We need the floor of a bench machine's base. It carries the electrics, about 4 kg, and shuts the base from below. 200 a year, indoors.

Datum: x from the middle, y back from the front face. The shell's lower edge is 22 mm above the bench. Its walls are 1.5 thick, with outer faces at x ±335, y 0 and y 616 and front corners of radius 30. From x 149 to 248 on both sides the front steps back to y 7.

The shell's flanges lie at its lower edge: at the sides from x ±275 outward and from y 36 back, at the rear from y 594 back. The front has none. M4 nuts in the flanges: x ±283 at y 120, 265, 410, 555; x ±100 at y 603. Feet, 34 across: x ±310, y 70 and 570.

Units to carry:
- M4 from below: (205 ±25, 330 ±75), (65 ±16.5, 275), (−50 ±28, 555)
- M4 from above: x −230, −180, −130, −80 at y 275 ±56; x −250, −70, 110 at y 430
- circuit board on M3 standoffs: (−90 ±45, 150 ±30)

The tray has to close an odd outline and hold many units, so I make it one flat sheet of 2 mm galvanised steel, laser cut. It has no folds, and its zinc needs no paint.

The front edge lies at y 1.5, steps back to 7 at the two recesses and follows the corners with a radius of 28.5, so it doesn't show in front of the shell. Behind y 42 the sheet narrows to x ±290, which passes the feet 3 mm clear.

Ten 4.5 mm holes take the screws into the shell. Units with threads of their own get eight more. The others sit on clinch nuts in eleven 5.4 mm holes, so they can be changed from above, and the board on four pressed standoffs in 4.2 mm holes.

Sheet and units weigh about 10 kg. Taken as a strip held only at its two sides, 566 mm apart, the sheet sags about 3 mm, well clear of the bench. The front edge has no screws, so there the sag can open a slit of up to 3 mm under the shell, too narrow for a finger.

The part in OpenSCAD (millimetres):

```openscad
/* Tray. */

$fn = 96;
eps = 0.01;

function both(size) = [-size, size];
function grid(xs, ys) = [for (x = xs, y = ys) [x, y]];
function row(first, pitch, count) = [for (k = [0 : count - 1]) first + k * pitch];
function shifted(points, by) = [for (p = points) p + by];

CLEAR_4 = 4.5;
CLINCH_3 = 4.2;  // holes for self-clinching nuts and standoffs
CLINCH_4 = 5.4;
SHELL = 1.5;
BASE_HALF = 335;
BASE_DEPTH = 616;
WALL_IN = BASE_HALF - SHELL;
REAR_IN = BASE_DEPTH - SHELL;
CORNER = 30;
PORT_X = 198.5;
PORT_WIDTH = 99;
PORT_SETBACK = 7;
TRAY = 2;
TRAY_HALF = 290;
TRAY_WING = 42;
TRAY_SCREWS = concat(grid(both(283), [120, 265, 410, 555]), grid(both(100), [603]));
DRIVES = grid(row(-230, 50, 4), [275]);
DRIVE_SCREW = 56;
MOTOR_SUPPLY = [205, 330];
MOTOR_SUPPLY_SCREWS = grid(both(25), both(75));
LOGIC_SUPPLY = [65, 275];
LOGIC_SUPPLY_SCREWS = grid(both(16.5), [0]);
DIN_RAIL = [-70, 430];
DIN_SCREWS = grid([-180, 0, 180], [0]);
VALVES = [-50, 555];
VALVE_SCREWS = grid(both(28), [0]);
BOARD_AT = [-90, 150];
BOARD_SCREWS = grid(both(45), both(30));

DRIVE_SCREWS = [for (p = DRIVES, a = both(DRIVE_SCREW)) p + [0, a]];
SUPPLY_SCREWS = concat(shifted(MOTOR_SUPPLY_SCREWS, MOTOR_SUPPLY),
                       shifted(LOGIC_SUPPLY_SCREWS, LOGIC_SUPPLY),
                       shifted(VALVE_SCREWS, VALVES));

function xy(c) = [c[0], c[1]];
function unit(v) = v / norm(v);

// The arc that rounds a square corner c by r; u and v point to the corners before and after it.
function arc(c, r, u, v) =
    [for (k = [0 : $fn / 4])
        let (a = 360 * k / $fn)
        c + r * (u + v - v * cos(a) - u * sin(a))];

// A polygon through square corners [u, v, radius].
module outline(corners) {
    n = len(corners);
    polygon([for (i = [0 : n - 1])
        let (c = xy(corners[i]),
             u = unit(xy(corners[(i + n - 1) % n]) - c),
             v = unit(xy(corners[(i + 1) % n]) - c))
        each arc(c, corners[i][2], u, v)]);
}

// The corners of an outline that is symmetric about u = 0, from those of its right half.
function mirrored(half) =
    concat(half, [for (i = [len(half) - 1 : -1 : 0]) [-half[i][0], half[i][1], half[i][2]]]);

module holes(points, d, depth) {
    for (p = points)
        translate([p[0], p[1], -depth - eps])
            cylinder(d = d, h = depth + 2 * eps);
}

// Its front follows the shell's front and rounded corners, so that the base is shut from below.
// z = 0 is its top face, which lies against the shell's lower edge.
module tray() {
    near = PORT_X - PORT_WIDTH / 2;
    far = PORT_X + PORT_WIDTH / 2;
    difference() {
        translate([0, 0, -TRAY])
            linear_extrude(TRAY)
                outline(mirrored([
                    [near, SHELL, 1],
                    [near, PORT_SETBACK, 1],
                    [far, PORT_SETBACK, 1],
                    [far, SHELL, 1],
                    [WALL_IN, SHELL, CORNER - SHELL],
                    [WALL_IN, TRAY_WING, 5],
                    [TRAY_HALF, TRAY_WING, 5],
                    [TRAY_HALF, REAR_IN - 2, 5]
                ]));
        holes(concat(TRAY_SCREWS, SUPPLY_SCREWS), CLEAR_4, TRAY);
        holes(concat(DRIVE_SCREWS, shifted(DIN_SCREWS, DIN_RAIL)), CLINCH_4, TRAY);
        holes(shifted(BOARD_SCREWS, BOARD_AT), CLINCH_3, TRAY);
    }
}

tray();
```
